Design the outer skin for the front and both sides of a press stand that doubles as the electrical cabinet. It keeps dust out and takes only knocks.

Depths are from the stand's front face, heights from the ground. Floor and top plate are each 769.7 mm wide, start 2.66 mm deep and have 3 mm radii at their front corners. The floor's underside is at 140.4 mm and the top plate's upper face at 618 mm. A rear panel of the same width ends flush at 750 mm.

The operator's leg room, lined by separate walls, opens through the front: 502 mm wide, central, up to 547.4 mm.

One fitter puts a 0.6 kg filter fan into the right side from outside, centred 545 mm deep and 330 mm high. Its body is 124 mm square, with four M4 screws on a 136 mm square. Yearly need: 150.

Front and sides are one piece of 2.66 mm S235 sheet, laser-cut and folded twice. The two corners that face the operator are then bends with a 5.7 mm outer radius, with no welds to grind.

The inside radius is 3 mm, so floor and top plate fit into the corners. Outside, the shell is 775 mm wide and 750 mm deep. It runs from 140.4 to 618 mm, flush with the floor's underside and the top plate's upper face, and is welded to both.

The leg-room cut-out leaves 136.5 mm of front on each side and a 70.6 mm strip above. That strip is slender until the shell is welded to the top plate.

The fan's opening is 125 mm square, which gives its body 0.5 mm a side. Four 5.4 mm holes round it take self-clinching M4 nuts, so the fan is screwed on from outside. Their threads are masked when the stand is coated.

The part in CadQuery (millimetres):

```python
"""Stand shell."""

import cadquery as cq

clinch_hole = 5.4  # self-clinching nut M4
stand_w, stand_top = 775, 618
stand_d = 750
caster_h = 115
foot_t = 25.4
stand_bottom = caster_h + foot_t
skin = 2.66
skin_r = 3
top_t = 7.94
tube = 60
under_top = stand_top - top_t
under_rail = under_top - tube
knee_w, knee_top = 502, under_rail - skin
vent_cut = 125
vent_holes = 136
vent_y = 545
vent_z = 330

x = stand_w / 2
stand_h = stand_top - stand_bottom

inside = (
    cq.Workplane("XY", origin=(0, skin, stand_bottom))
    .box(stand_w - 2 * skin, stand_d - skin, stand_h, centered=(True, False, False))
    .edges("|Z and <Y")
    .fillet(skin_r)
)
recess = (
    cq.Workplane("XY", origin=(0, 0, stand_bottom))
    .box(knee_w, skin, knee_top - stand_bottom, centered=(True, False, False))
    .edges("|Y and >Z")
    .fillet(3)
)

on_vent = cq.Workplane("YZ", origin=(x, vent_y, vent_z))
vent = on_vent.rect(vent_cut, vent_cut).extrude(-skin).edges("|X").fillet(3)
clinch_holes = (
    on_vent.rarray(vent_holes, vent_holes, 2, 2)
    .circle(clinch_hole / 2)
    .extrude(-skin)
)

result = (
    cq.Workplane("XY", origin=(0, 0, stand_bottom))
    .box(stand_w, stand_d, stand_h, centered=(True, False, False))
    .edges("|Z and <Y")
    .fillet(skin_r + skin)
    .cut(inside)
    .cut(recess)
    .cut(vent)
    .cut(clinch_holes)
)
```
